On the right of a robot's elbow, a cable harness 17 mm thick lies in a loop that shifts whenever the forearm swings, and 500 covers a year are needed to enclose it in dry factory halls. Seen from outside with the front to the right, the flat rim has an upper lobe of 60 mm radius and a lower one of 62 mm, 158 mm below, joined by slightly hollow flanks of 450 mm radius in front and 1,100 mm behind; M4 threads 8 mm deep lie 52 mm either side of the upper centre, and 53.5 mm either side of a point 144 mm below it. The harness keeps within 46 mm of the centre line, or 45 mm beside the upper threads, and rises 9 mm above the rim, its clip 11 mm, and neighbouring machines leave 50 mm above the rim.

The moving harness decides the inside: it should be smooth, with no ribs for a cable to rub on. I use a plain domed shell, 2.5 mm thick and 18 mm high. This gives 15.5 mm of room, 4.5 mm above the clip.

The front and rear flanks differ, so this cover doesn't fit a mirrored rim, and it gets its own shape in the mould. Flame-retardant ABS is moulded with a gate at the lower edge, where the mark is least seen. The sides have 3° of draft and the outer edge a 12 mm radius.

Four wells take the M4 heads on floors 3.5 mm above the rim. They open outward, so their 1.6 mm walls take as little as possible from the harness's room. The upper two still stand only about 1 mm from the harness; their inner ends are round, so that it meets no sharp edge if it shifts against them. They also close the screw holes off from the inside.

The model, in CadQuery:

```python
"""Arm 2 right cover, lying on its rim: x to the front, y up toward the upper lobe, z outward. The origin is the upper lobe's centre, level with the rim."""

import math
import cadquery as cq

COVER_WALL, COVER_DRAFT, COVER_SEAT = 2.5, 3, 3.5
COVER_ROOT = COVER_WALL / 2  # the radius in the inside corners of a cover
CLEAR = {3: 3.4, 4: 4.5, 5: 5.5, 6: 6.6, 8: 9, 10: 11}
OVAL = (59.5, 61.5, 158, 450, 1100)
ELBOW_COVER = 18
OVAL_SCREWS = [(-52, 0, 180), (52, 0, 0), (-53.5, -144, 180), (53.5, -144, 0)]


def peg(at, d, length, taper=2):
    """A round boss that narrows along its way."""
    end = d / 2 - length * math.tan(math.radians(taper))
    return cq.Workplane(obj=cq.Solid.makeCone(d / 2, end, length, cq.Vector(*at)))


def lobes(sizes, grow=0):
    """Two round lobes, one at the origin and one below it, joined by hollow waists."""
    top, low, length, *waists = sizes
    upper, lower, sides = cq.Vector(0, 0, 0), cq.Vector(0, -length, 0), []
    for way, waist in zip((1, -1), waists):
        down = ((top + waist) ** 2 - (low + waist) ** 2 + length ** 2) / (2 * length)
        centre = cq.Vector(way * math.sqrt((top + waist) ** 2 - down ** 2), -down, 0)
        a, b = (centre + (c - centre).normalized() * (waist - grow) for c in (upper, lower))
        middle = centre + ((a + b) * 0.5 - centre).normalized() * (waist - grow)
        sides.append([(p.x, p.y) for p in (a, middle, b)])
    (a, middle, b), (c, other, d) = sides
    return (
        cq.Workplane("XY")
        .moveTo(*b)
        .threePointArc(middle, a)
        .threePointArc((0, top + grow), c)
        .threePointArc(other, d)
        .threePointArc((0, -length - low - grow), b)
        .close()
    )


def keyhole(radius, start, end, reach=18, draft=1.5):
    """A circle about the origin, drawn out along its tangents to two corners, that widens from start to end with its corners kept sharp."""
    side = radius + 1
    angle = math.atan2(side, reach) + math.acos(radius / math.hypot(reach, side))
    cos, sin = math.cos(angle), math.sin(angle)
    sections = []
    for z in (start, end):
        grow = (z - start) * math.tan(math.radians(draft))
        r, far = radius + grow, reach + grow
        corner = (r - far * cos) / sin
        sections.append(
            cq.Workplane("XY", origin=(0, 0, z))
            .moveTo(r * cos, -r * sin)
            .lineTo(far, -corner)
            .lineTo(far, corner)
            .lineTo(r * cos, r * sin)
            .threePointArc((-r, 0), (r * cos, -r * sin))
            .close()
            .val()
        )
    return cq.Workplane(obj=cq.Solid.makeLoft(sections))


def blended(room, boss):
    """The room less a boss that is rounded into the cover's skin."""
    skins = [room.shells().val(), boss.shells().val()]

    def meets_skin(edge):
        middle = edge.positionAt(0.5)
        point = cq.Vertex.makeVertex(*middle.toTuple())
        return middle.z > 0.01 and all(skin.distance(point) < 1e-3 for skin in skins)

    return room.cut(boss).edges().filter(meets_skin).fillet(COVER_ROOT)


def with_wells(outside, room, screws, thread, wall=1.5):
    """Sinks a well for each screw head into the outside, open toward the rim, and walls it off from the room. Its floor is rounded up to the head."""
    well = keyhole(thread + 0.4, COVER_SEAT, 40).faces("<Z").edges().fillet(thread / 5)
    boss = keyhole(thread + 0.4 + wall, -1, 40)
    for x, y, way in screws:
        sunk, walled = (
            body.rotate((0, 0, 0), (0, 0, 1), way).translate((x, y, 0)) for body in (well, boss)
        )
        outside = outside.cut(sunk).cut(peg((x, y, -1), CLEAR[thread], COVER_SEAT + 2, -1))
        room = blended(room, walled)
    return outside, room


def pillow(sizes, high, edge, wall):
    body = lobes(sizes, -wall).extrude(high - wall, taper=COVER_DRAFT)
    return body.faces(">Z").edges().fillet(edge - wall)


outside, room = with_wells(
    pillow(OVAL, ELBOW_COVER, 12, 0),
    pillow(OVAL, ELBOW_COVER, 12, COVER_WALL),
    OVAL_SCREWS,
    4,
)

result = outside.cut(room)
```
